It closes a motor body and carries bearing and encoder. Datum: joint face and axis, z rearward. The body has a 22 H7 bore, an M2 thread at (9.3, −9.3), a 2 mm dowel standing 2.7 mm out at (−9.3, 9.3), and screw holes through its +x and −y walls at z −3. An 11 x 5 bearing starts at z −3.5; a 2 mm long spring behind it pushes with 18 N. Radial load is 6 N. A 14.4 x 0.5 washer lies at z 4.3. A 15.4 mm hub turns above it, and a key must reach its two set screws, 90° apart, at z 7.1. A 22 mm square board lies at z 14, with M2 screws at (9.3, 9.3) and (−9.3, −9.3) and 1 mm locating holes at (9.6, 0.9) and (3, −9.6). Its plug and cores leave on −y, forward at x −4.7. A cap, 23.8 square inside, slides over and is held by M1.6 screws on +x, at y ±4, z 2.4. 1,500 yearly.

Spigot and bearing seat must share one axis, so both are turned in one chucking from 6061 bar, and the rest is milled.

The spigot is 21.98 mm and 5 mm long, and takes two M1.6 side screws. The seat is 11.02 mm, so the bearing can slide under its spring, and ends at a lip 0.8 mm thick.

The −x, +y corner is cut away above z 6. With the shaft turned, a key reaches both set screws there. The dowel's blind hole stays under that sill. Two corners remain as posts for the board, and two 0.94 mm pins on the walls between them locate it. The fourth is open down to z 5.7 for the M2 screw's head.

The outside is 23.7 mm square for the first 1.5 mm, which guides the cap with 0.05 mm a side. It then tapers to 22.9 so that a tilted cap doesn't wedge. A channel in the −y face leads the cores forward.

CAD program (build123d, mm):

```python
"""Rear housing. End shield and encoder carrier, open at one corner; z = 0 is the joint face."""

import math
from build123d import *

FRAME = 25
BODY_L = 54
EDGE = 0.3  # edge break and lead-in
TUMBLED_R = 0.15  # what tumbling leaves of a sharp edge
CORNER = 9.3  # screws and dowel, from both middle planes
BOARD_CORNERS = [(CORNER, CORNER), (-CORNER, -CORNER)]
HIDDEN_CORNER, DOWEL_CORNER = (CORNER, -CORNER), (-CORNER, CORNER)
SCREW_D, SCREW_CLEAR_D = 2, 2.2
SMALL_D = 1.6
SMALL_DEPTH = 3.3
SIDE_SCREW_AT, SIDE_SCREW_ANGLES = 51, (0, -90)  # with the rear screw they hold the end shield, metal on metal
DOWEL_D = 2
DOWEL_SLIP_D = 2.03
DOWEL_DEPTH = 3.3
DOWEL_DRILLED = 3.9
PITCH = {1.6: 0.35, 2: 0.4, 2.5: 0.45}
REAR_BEARING = (5, 11, 5, 6.9)
REAR_BEARING_AT = 50.5
WAVE_L = 2
REAR_W, REAR_R, REAR_L = 23.7, 1.6, 14
LAND_H, TAPER = 1.5, 0.4  # beyond the land each side falls away, so that a cap tilted by 3 degrees can't wedge
SILL_H, FLOOR_H, POCKET = 6, 5.7, 9  # heights above the joint face; half the pocket's width
POST, POST_BEVEL, POST_ROOT_R = 7.8, (1.5, 0.5), 1  # the window's edges; the bevel and the root's blend along the upper one
CUTTER_R = 1.6  # inside corners
SPIGOT_D, SPIGOT_H = 21.98, 5
REAR_SEAT_D, REAR_LIP_D = 11.02, 8.5  # the rear bearing floats
RECESS_D, RECESS_H = 14.6, 4.3
HEAD_ROOM_U = 7.2  # the corner is open from here outward, for the rear screw's head
BOARD_SCREW_DEPTH = 4.5
PIN_SPOTS = [(9.6, 0.9), (3, -9.6)]
PIN_D = 0.94
PIN_H = 0.8
CAP_SCREW_YS, CAP_SCREW_H, CAP_SCREW_DEPTH = (-4, 4), 2.4, 4
HUB_AT = REAR_BEARING_AT + REAR_BEARING[2]
BOARD_W = 22
NOTCH_X = 4.7
NOTCH_W = 4.4
PLUG_WAY_X, PLUG_WAY_H = 1.5, 2.4  # the board plug's way through the rear housing's wall: its +x side, and its height
CHANNEL_U, CHANNEL_STEP_H = 10.8, 4  # the cores' channel under the cap: its floor, from the axis, and where it narrows
UP, DOWN = (Align.CENTER, Align.CENTER, Align.MIN), (Align.CENTER, Align.CENTER, Align.MAX)


def lathe_section(points):
    """Half a section through the axis, from (diameter, z) points."""
    with BuildSketch(Plane.XZ, mode=Mode.PRIVATE) as section:
        Polygon(*[(d / 2, z) for d, z in points], align=None)
    return section.sketch


def drilled_depth(d, depth):
    """How deep the tap drill goes under a thread."""
    return depth + 2 * PITCH[d]


def blind_hole(d, depth, drill_d, drill_depth):
    """The room of a tapped or reamed hole along -Z, with its lead-in and the drill's point."""
    point = drill_d / 2 * math.tan(math.radians(20))
    with BuildPart(mode=Mode.PRIVATE) as hole:
        revolve(lathe_section([(0, 0), (d + 0.2, 0), (d, -0.1), (d, -depth), (drill_d, -depth), (drill_d, -drill_depth), (0, -drill_depth - point)]), Axis.Z)
    return hole.part


def tapped_hole(d, depth):
    return blind_hole(d, depth, d - PITCH[d], drilled_depth(d, depth))


def dowel_hole(d):
    return blind_hole(d, DOWEL_DEPTH, DOWEL_D - 0.1, DOWEL_DRILLED)


def end_edges(part, end):
    """The outline of a part's lowest (0) or highest (-1) face."""
    return part.faces().sort_by(Axis.Z)[end].outer_wire().edges()


def rounded_outline(corners):
    """A sketch from (x, y) or (x, y, radius) corners."""
    with BuildSketch(mode=Mode.PRIVATE) as outline:
        Polygon(*[c[:2] for c in corners], align=None)
        for x, y, r in (c for c in corners if len(c) == 3):
            fillet(outline.vertices().sort_by_distance((x, y, 0))[0], r)
    return outline.sketch


def on_side(angle, u, z):
    """A place u from the axis, whose own z points outward."""
    return Rot(0, 0, angle) * Location((u, 0, z), (0, 90, 0))


POCKETS = [(-POST, -POCKET, POCKET, POST), (-POCKET, -POST, POST, POCKET)]  # together they leave both posts standing
SEAT_H = HUB_AT + WAVE_L - BODY_L
TOP_W = REAR_W - 2 * TAPER
SIDE_SCREW_H = SIDE_SCREW_AT - BODY_L


def upper_post():
    """The upper post's edge toward the window, from inside the pocket to beyond the bevel."""
    out, (wide, deep) = (REAR_W + TOP_W) / 4, POST_BEVEL
    return [(POST, 0), (POST, out - deep, EDGE), (POST + 3 * wide, out + 2 * deep)]


def channel_corners():
    """The cores' channel in the underside, as (x, z), counter-clockwise from beyond the top."""
    left, right, top = -NOTCH_X - NOTCH_W / 2, -NOTCH_X + NOTCH_W / 2, REAR_L + 2
    return [(left, top), (left, -2 * CUTTER_R, CUTTER_R), (right, -2 * CUTTER_R, CUTTER_R), (right, CHANNEL_STEP_H, CUTTER_R),
            (PLUG_WAY_X, CHANNEL_STEP_H, CUTTER_R), (PLUG_WAY_X, top)]


with BuildPart() as rear:
    with BuildSketch():
        RectangleRounded(REAR_W, REAR_W, REAR_R)
    extrude(amount=LAND_H)
    extrude(rear.faces().sort_by(Axis.Z)[-1], amount=REAR_L - LAND_H, taper=math.degrees(math.atan2(TAPER, REAR_L - LAND_H)))
    chamfer(end_edges(rear, -1), EDGE)
    Cylinder(SPIGOT_D / 2, SPIGOT_H, align=DOWN)
    chamfer(end_edges(rear, 0), EDGE)
    # window, pocket and room for the hidden screw's head
    with BuildPart(mode=Mode.SUBTRACT) as window:
        with BuildSketch(Plane.XY.offset(SILL_H)):
            post = upper_post()
            add(rounded_outline([(POST, -POST), *post[1:], (post[-1][0], FRAME), (-FRAME, FRAME), (-FRAME, -POST)]))
        extrude(amount=REAR_L)
        fillet(end_edges(window, 0).filter_by(lambda e: e.center().X > POST - 0.1 and e.center().Y < post[-1][1]), POST_ROOT_R)
    with BuildSketch(Plane.XY.offset(FLOOR_H)):
        for x0, y0, x1, y1 in POCKETS:
            with Locations(((x0 + x1) / 2, (y0 + y1) / 2)):
                RectangleRounded(x1 - x0, y1 - y0, CUTTER_R)
        with Locations((HEAD_ROOM_U, -HEAD_ROOM_U)):
            Rectangle(FRAME / 2, FRAME / 2, align=(Align.MIN, Align.MAX))
    extrude(amount=REAR_L, mode=Mode.SUBTRACT)
    # the window's edges are broken: both sides of the lower post, and the sill's rim
    post_face = rear.faces().filter_by(Axis.Y).sort_by_distance((-CORNER, -POST, REAR_L - 1))[0]
    fillet(post_face.edges().filter_by(lambda e: e.length > REAR_L / 2), TUMBLED_R)
    sill = rear.faces().filter_by(Axis.Z).sort_by_distance((-CORNER, CORNER, SILL_H))[0]
    fillet(sill.edges().filter_by(lambda e: max(-e.center().X, e.center().Y) > BOARD_W / 2 and e.length > REAR_R), TUMBLED_R)
    # bearing seat, lip and recess for the shield washer
    revolve(lathe_section([
        (0, -SPIGOT_H), (REAR_SEAT_D + 2 * EDGE, -SPIGOT_H), (REAR_SEAT_D, EDGE - SPIGOT_H), (REAR_SEAT_D, SEAT_H), (REAR_LIP_D, SEAT_H),
        (REAR_LIP_D, RECESS_H), (RECESS_D, RECESS_H), (RECESS_D, SILL_H), (0, SILL_H)]), Axis.Z, mode=Mode.SUBTRACT)
    # the cores' channel, and the board plug's way through the wall
    with BuildSketch(Plane.XZ.offset(CHANNEL_U)):
        add(rounded_outline(channel_corners()))
    extrude(amount=FRAME / 2 - CHANNEL_U, mode=Mode.SUBTRACT)
    left = channel_corners()[0][0]
    with Locations((left, 1 - POCKET, REAR_L - PLUG_WAY_H)):
        Box(PLUG_WAY_X - left, FRAME, PLUG_WAY_H, align=(Align.MIN, Align.MAX, Align.MIN), mode=Mode.SUBTRACT)
    with Locations(*[(x, y, REAR_L) for x, y in PIN_SPOTS]):
        Cylinder(PIN_D / 2, PIN_H, align=UP)
    chamfer([e for f in rear.faces().group_by(Axis.Z)[-1] for e in f.edges()], TUMBLED_R)
    with Locations(*[(x, y, REAR_L) for x, y in BOARD_CORNERS]):
        add(tapped_hole(SCREW_D, BOARD_SCREW_DEPTH), mode=Mode.SUBTRACT)
    with Locations(HIDDEN_CORNER):
        Cylinder(SCREW_CLEAR_D / 2, REAR_L, align=UP, mode=Mode.SUBTRACT)
    with Locations(Location((*DOWEL_CORNER, 0), (180, 0, 0))):
        add(dowel_hole(DOWEL_SLIP_D), mode=Mode.SUBTRACT)
    with Locations(*[on_side(a, SPIGOT_D / 2, SIDE_SCREW_H) for a in SIDE_SCREW_ANGLES]):
        add(tapped_hole(SMALL_D, SMALL_DEPTH), mode=Mode.SUBTRACT)
    with Locations(*[Location((REAR_W / 2, y, CAP_SCREW_H), (0, 90, 0)) for y in CAP_SCREW_YS]):
        add(tapped_hole(SMALL_D, CAP_SCREW_DEPTH), mode=Mode.SUBTRACT)

result = rear.part
```
